We need the supports that carry a small raised plate over the deck of a bench machine. Both plates are 10 mm phenolic laminate, and the gap between them is 50 mm everywhere. Screws can reach each support through the deck from below. Three are also held through the upper plate from above, where nothing may stand proud; the fourth only supports.

An air cylinder runs between the plates, and its side is 9 mm from the nearest support's axis. The upper plate carries about 4 kg, and a fitter may lean on one corner with 200 N. The worst corner juts 47 mm past the nearest support, and the next one stands 45 mm further in; both are screwed to the two plates. The supports are in plain sight, indoors, near water fittings. Four go into each machine, 20 a year.

The gap fixes the length at 50 mm. What is left is the diameter and how the ends are held.

A 10 mm round bar stays 4 mm clear of the cylinder. The jutting corner is a lever: 200 N on it press the nearest post with 200 x (47 + 45) / 45 = 410 N, and pull on the next one's screws with 210 N, which is little for M4. Between the chamfer and the screw's hole, about 48 mm² of its end bears on the laminate, so 410 N makes 8.5 N/mm², and phenolic laminate bears many times that. Stainless 304 needs no coating beside water fittings.

Both ends have M4 threads 12 mm deep. An M4 x 20 screw through 10 mm of laminate then engages 10 mm, and a countersunk one leaves the upper plate flush. The fourth post is the same piece with its upper thread unused, so there is only one kind to make and stock.

The posts are turned, faced to length and drilled from both ends. The 0.5 mm chamfers keep burrs off the laminate.

The part in OpenSCAD (millimetres):

```openscad
// Stage post.

$fn = 96;

LEAD_IN = 0.5;
STAGE_POST_D = 10;
STAGE_POST_TAP = [4, 12];  // thread size, depth
STAGE_POST_H = 50;
PITCH = 0.7;  // coarse M4 thread
eps = 0.01;

module drilled(d, depth) {
    translate([0, 0, -eps])
        cylinder(d = d, h = depth + eps);
}

// Blind threads; the core hole runs three pitches further.
module tapped(d, depth) {
    drilled(d, depth);
    drilled(round((d - PITCH + 0.01) * 10) / 10, depth + 3 * PITCH);
}

module make_post(d, high, size, depth) {
    difference() {
        rotate_extrude()
            polygon([
                [0, 0],
                [d / 2 - LEAD_IN, 0],
                [d / 2, LEAD_IN],
                [d / 2, high - LEAD_IN],
                [d / 2 - LEAD_IN, high],
                [0, high]
            ]);
        tapped(size, depth);
        translate([0, 0, high])
            mirror([0, 0, 1])
                tapped(size, depth);
    }
}

make_post(STAGE_POST_D, STAGE_POST_H, STAGE_POST_TAP[0], STAGE_POST_TAP[1]);
```
